Keeps light and dust out of an instrument while its tray is in. The tray pushes it open; it must shut by itself, without spring or motor. Datum: middle of the tray y = 0, tray underside z = 0, panel front x = 0 with x inward, mm.
- Frame round it: 134 wide, z −25 to 28 at the front. The flap stops against a step at x = 3, above z = 24.5.
- Pivots: fixed 3 mm pins at x = 3.5, z = −7, reaching in to y = ±57.
- Tray: 128 wide; its front edge stands at x = 3.5 when in. When it is out, the flap must lie wholly below it, turned by 80°.
- Two steel pins, 6 × 60, are available as ballast.
- Flush with the panel's front when shut.
- Several openings an hour; 80 a year.

Gravity has to shut it from every angle, so the ballast must outweigh the leaf. The leaf is 133 × 51.5 × 3 mm, about 20 g, with its centre 8.7 mm above the pivot and 2 mm in front. The two steel pins weigh 27 g and lie 12 mm below the pivot and 4 mm behind it.

Shut, the leaf pulls outward with 20 × 2 = 40 g·mm and the steel pulls back with 27 × 4 = 108. At 80° it is about 180 against 335. It closes from both ends, with the foot's own weight helping.

The foot that holds the steel runs along the whole width, with a 6.1 mm bore right through, so both pins slide in from the ends. They are glued 2 mm inside them; loose, they would creep out and rub on the frame. The pivot holes are 3.4 mm, loose on 3 mm pins, because friction would eat the small closing moment.

Leaf, foot and long bore in one light piece suit powder printing in PA12, painted black. The leaf has 0.5 mm of play at each side.

CAD program (CadQuery, mm):

```python
"""Tray flap. It keeps light and dust off the plate. The tray pushes it open, and two steel pins in its foot swing it shut.
Drawn where it stands in the instrument: the panel's front is x = -584, with x outward; the tray's middle is y = 176 and its underside z = 196."""

import math
import cadquery as cq

LOWER_X = -584
NEST_AT = (-700, 176)
TRAY_W = 128
TRAY_SLOT = (NEST_AT[1], 207.5, TRAY_W + 6, 26)  # middle in y and z, width, height; the tray in it leaves 11.5 open above itself, for a plate but not for a finger
FLAP_T = 3
FLAP_Z = (172, 223.5)
FLAP_PIVOT = (LOWER_X - 3.5, 189)
FLAP_WEIGHT = (FLAP_PIVOT[0] - 4, FLAP_PIVOT[1] - 12)

ALONG_Y = "XZ"  # sketches of (x, z), drawn out along -y


def span(middle, length):
    return middle - length / 2, middle + length / 2


def normals(circles):
    """Where a taut band leaves each circle (x, y, r) for the next, as the angle of its outward normal."""
    pairs = zip(circles, circles[1:] + circles[:1])
    return [math.atan2(b[1] - a[1], b[0] - a[0]) - math.acos((a[2] - b[2]) / math.dist(a[:2], b[:2])) for a, b in pairs]


def around(workplane, circles):
    """The outline of a band laid anticlockwise round circles."""
    leave = normals(circles)
    spot = lambda c, angle: (c[0] + c[2] * math.cos(angle), c[1] + c[2] * math.sin(angle))
    outline = workplane.moveTo(*spot(circles[0], leave[-1]))
    for k, circle in enumerate(circles):
        sweep = (leave[k] - leave[k - 1]) % math.tau
        if k:
            outline = outline.lineTo(*spot(circle, leave[k - 1]))
        outline = outline.threePointArc(spot(circle, leave[k - 1] + sweep / 2), spot(circle, leave[k]))
    return outline.close()


width = TRAY_SLOT[2] - 1
low_y, high_y = span(TRAY_SLOT[0], width)

plate = cq.Workplane("XY", origin=(LOWER_X - FLAP_T, low_y, FLAP_Z[0])).box(
    FLAP_T, width, FLAP_Z[1] - FLAP_Z[0], centered=False
)
foot = around(
    cq.Workplane(ALONG_Y, origin=(0, high_y, 0)),
    [(*FLAP_PIVOT, 3.2), (*FLAP_WEIGHT, 4.5), (LOWER_X - 2, FLAP_Z[0] + 3, 1)],
).extrude(width)
flap = plate.union(foot)

for y, depth in ((low_y, -11), (high_y, 11)):
    flap = flap.cut(cq.Workplane(ALONG_Y, origin=(0, y, 0)).moveTo(*FLAP_PIVOT).circle(3.4 / 2).extrude(depth))
flap = flap.cut(cq.Workplane(ALONG_Y, origin=(0, high_y, 0)).moveTo(*FLAP_WEIGHT).circle(6.1 / 2).extrude(width))

result = flap
```
